A folding table top is propped from below by this part, which swings on two M6 bolts in the uprights of a frame. Take the middle of the pivot axis as datum. The uprights' inner faces lie 202.5 mm to each side, with a 2 mm spacer on each. In use the part rests in two catches, 16 mm wide and centred 118 mm to each side: their feet face down 110 mm above the axis, their legs face back 180 mm in front of it, and the inside corner has a 5 mm radius. Each catch pushes back towards the axis with up to 800 N. Folded, it hangs between the uprights, above a bar 243 mm below the axis. It stays outdoors in the rain; the yearly need is 20,000.

The catches need a round bar that seats in their corner, and the pivots need two arms, so I bend one round tube to a U. A 16 mm tube touches both faces of the catch and clears its 5 mm corner. Its centre then lies 200 mm from the pivot.

The bends have a 65 mm radius, which leaves the crossbar straight to 127.5 mm, just past the catches. As a loose beam it would see 800 × 74.5 / 192 = 310 MPa and yield. The stiff corners, and the uprights that stop the ends from spreading, bring this down to an estimated 160 MPa with a 1.2 mm wall; this is to be tested.

Galvanised tube is sawn, bent, drilled in one jig and powder coated. The ends stay open and drain it when it is up. A hole at the middle of the crossbar drains it when it hangs, and is only 3 mm wide because it lies in the outer fibre.

CAD program (FreeCAD, mm):

```python
"""Brace. Lies in XY, with its pivot on the x axis. Load presses its crossbar into the catches; it drains at its ends when up, and at its lowest point when it hangs."""

import math

import FreeCAD as App
import Part
from FreeCAD import Vector

TUBE = 20
BRACE_D, BRACE_WALL = 16, 1.2
BRACE_R = 65
UPRIGHT_X = 212.5
M6_CLEAR = 6.5
SPACER_T = 2
TOP_W = 610
BRACE_L, BRACE_TAIL = 200, 12  # from the pivot to the crossbar and to the open end
BRACE_DRAIN_D = 3  # small, as it lies in the crossbar's outer fibre
BRACE_X = UPRIGHT_X - TUBE / 2 - SPACER_T - BRACE_D / 2

start = Vector(-BRACE_X, -BRACE_TAIL, 0)
left_low = Vector(-BRACE_X, BRACE_L - BRACE_R, 0)
left_top = Vector(-BRACE_X + BRACE_R, BRACE_L, 0)
right_top = Vector(BRACE_X - BRACE_R, BRACE_L, 0)
right_low = Vector(BRACE_X, BRACE_L - BRACE_R, 0)
end = Vector(BRACE_X, -BRACE_TAIL, 0)

bend = BRACE_R * (1 - math.sqrt(0.5))  # from the outer corner to the middle of the arc, in x and y
left_mid = Vector(-BRACE_X + bend, BRACE_L - bend, 0)
right_mid = Vector(BRACE_X - bend, BRACE_L - bend, 0)

path = Part.Wire([
    Part.LineSegment(start, left_low).toShape(),
    Part.Arc(left_low, left_mid, left_top).toShape(),
    Part.LineSegment(left_top, right_top).toShape(),
    Part.Arc(right_top, right_mid, right_low).toShape(),
    Part.LineSegment(right_low, end).toShape(),
])

pivot_hole = Part.makeCylinder(M6_CLEAR / 2, TOP_W, Vector(-TOP_W / 2, 0, 0), Vector(1, 0, 0))
drain = Part.makeCylinder(BRACE_DRAIN_D / 2, BRACE_D, Vector(0, BRACE_L, 0), Vector(0, 1, 0))


def sweep_circle(radius):
    profile = Part.Wire([Part.makeCircle(radius, start, Vector(0, 1, 0))])
    return path.makePipeShell([profile], True, False)


brace = (
    sweep_circle(BRACE_D / 2)
    .cut(sweep_circle(BRACE_D / 2 - BRACE_WALL))
    .cut(pivot_hole)
    .cut(drain)
)

result = brace
Part.show(result)
```
